External switches must sense where a small air piston stands. A ring magnet travels with the piston, and this part carries it on the rod.

- The rod has a 4 mm stud behind a 5.4 mm shoulder. The piston screws onto the stud, is tightened to 1 N m and clamps this part against the shoulder. Its thread has a 4.4 mm mouth.
- From shoulder to piston is 5.5 mm, the same as in a parallel cylinder without a magnet.
- The magnet is a brittle bonded ring, 11.5 mm outside, 6.5 mm inside, 3 mm thick. It must not be clamped or struck.
- In front, a rubber stop ring, 11.5 mm across with a 5.4 mm hole, needs a flat backing. It pushes with 300 N at every full extension.
- The bore is 12 mm and must not be touched.
- The magnet's field must reach the cylinder wall undisturbed.
- Quantity: 5,000 a year.

Clamping and stop forces must go past the magnet, not through it. So the part is a flange with a hub: the magnet sits loosely on the hub, and the piston bears on the hub's end.

The hub is 6.3 mm across, 0.2 mm under the magnet's hole, and 3.2 mm long, 0.2 mm more than the magnet. The remaining 2.3 mm of the length is the flange. At 11.5 mm across it clears the bore by 0.25 mm. Its chamfer leaves a flat 10.9 mm across, which backs all of the rubber ring but the outermost 0.3 mm, where the rubber is free to bulge and carries least.

Inside the mouth of its thread the piston does not touch the hub, so it bears on 10.3 mm² of the hub's end face. Tightening to 1 N m clamps with about 1.25 kN, which is 120 MPa there. At the stop, 300 N adds 29 MPa, which makes about 150 MPa. The flange bends with about 20 MPa at the hub. Aluminium 6061-T6 takes both, and as it is not magnetic it leaves the field alone.

It is turned from bar, with a 4.1 mm hole for the stud, and faced to length.

CAD program (OpenSCAD, mm):

```openscad
// Magnet holder.

$fn = 96;

BREAK = 0.3;  // edge break and lead-in
// flange's diameter, length over all, hole for the stud
COLLAR_D = 11.5;
COLLAR_L = 5.5;
COLLAR_HOLE = 4.1;
MAGNET_HOLE = 6.5;
MAGNET_T = 3;
HUB_D = MAGNET_HOLE - 0.2;
HUB_L = MAGNET_T + 0.2;

module holder() {
    rotate_extrude()
        polygon([
            [COLLAR_HOLE / 2, 0],
            [COLLAR_D / 2 - BREAK, 0],
            [COLLAR_D / 2, BREAK],
            [COLLAR_D / 2, COLLAR_L - HUB_L],
            [HUB_D / 2, COLLAR_L - HUB_L],
            [HUB_D / 2, COLLAR_L - BREAK],
            [HUB_D / 2 - BREAK, COLLAR_L],
            [COLLAR_HOLE / 2, COLLAR_L]
        ]);
}

holder();
```
